An air cylinder that balances a lifting arm only ever pulls, with up to 38 kN at 0.8 MPa; this rod joins its piston to the arm. Measure from the centre of the eye above. The rod end's M30 x 2 socket opens at 110 mm and is 50 mm deep, with a 15 mm lock nut under it. The piston, 54 mm thick with a 30.05 mm bore, has its upper face at 635 mm, and a 25.6 mm nut of M30 x 2 holds it from below. Between them the rod slides 387 mm through a 40 mm bush, seal and wiper in dusty air. No air may leak past the piston's bore. 150 a year.

Since the rod never pushes, it can't buckle, and tension alone sizes it. C45 bright bar is enough. The running part is 39.96 mm in diameter and 490 mm long, ground and hard chromed so that dust doesn't score it and wear the seal.

Both ends step down to 30 mm. The lower one is 82 mm long, for piston and nut, and the step gives the piston a shoulder. The upper one is 54 mm long: the lock nut fits, and 32 mm of thread enters the rod end.

An O-ring groove inside the piston's bore stops the leak. Its 26.7 mm floor is the weakest section, with 38,000 / 560 = 68 MPa. Two flats, 32 mm across, let a spanner hold the rod while the rod end is locked. The seal and wiper slide on from above, over these flats. Cut into the full diameter, the flats would end in square edges, up to 4 mm high, which can cut the lips on their way down; rounded to a 1 mm radius, they would still leave a 3 mm wall to catch on. So the flats lie on a neck, 36 mm in diameter and 13 mm long, which is slimmer than the free bore of the lips. Below it, 145 mm from the eye, a 1.5 mm chamfer all round leads them onto the running part.

CAD program (build123d, mm):

```python
"""Piston rod."""

from build123d import *

PIN_PLAY = 0.04
ROD_D = 40
PISTON = (-689, (249.4, -639), (70, -635))
PISTON_ROD = (-717, (30, PISTON[-1][1]), (ROD_D - PIN_PLAY, -145), (36, -132), (30, -78))  # the neck of 36 keeps the flats' edges clear of the seal's lips
PISTON_ROD_GROOVE, ROD_EDGE = (26.7, -655, 2.6), 1.5
PISTON_ROD_FLATS = (32, PISTON_ROD[2][1], PISTON_ROD[3][1])  # across, from, to
UP = (Align.CENTER, Align.CENTER, Align.MIN)


def flank(outline, edge, inside=False):
    """The (radius, z) corners of a turned outline, with a lead-in chamfer on each exposed edge."""
    z, steps, way, points = outline[0], outline[1:], -1 if inside else 1, []
    for k, (d, top) in enumerate(steps):
        low, high = (min(edge, max(way * (d - steps[n][0]) / 2, 0)) if 0 <= n < len(steps) else edge for n in (k - 1, k + 1))
        points += [(d / 2 - way * low, z), (d / 2, z + low)] if low else [(d / 2, z)]
        points += [(d / 2, top - high), (d / 2 - way * high, top)] if high else [(d / 2, top)]
        z = top
    return points


def half_section(points):
    with BuildSketch(Plane.XZ) as half:
        Polygon(*points, align=None)
    return half.sketch


def turned(outside, inside=None, edge=1):
    core = flank(inside, edge, True) if inside else [(0, outside[0]), (0, outside[-1][1])]
    return half_section(flank(outside, edge) + core[::-1])


def cut_grooves(grooves, surface):
    for floor, z, wide in grooves:
        revolve(half_section([(floor / 2, z), (surface / 2, z), (surface / 2, z + wide), (floor / 2, z + wide)]), Axis.Z, mode=Mode.SUBTRACT)


def cut_flats(across, z0, z1):
    """In the open part: two flats for a spanner."""
    with Locations((across, 0, z0), (-across, 0, z0)):
        Box(across, 2 * across, z1 - z0, align=UP, mode=Mode.SUBTRACT)


with BuildPart() as part:
    revolve(turned(PISTON_ROD, edge=ROD_EDGE), Axis.Z)
    cut_grooves([PISTON_ROD_GROOVE], ROD_D)
    cut_flats(*PISTON_ROD_FLATS)

result = part.part
```
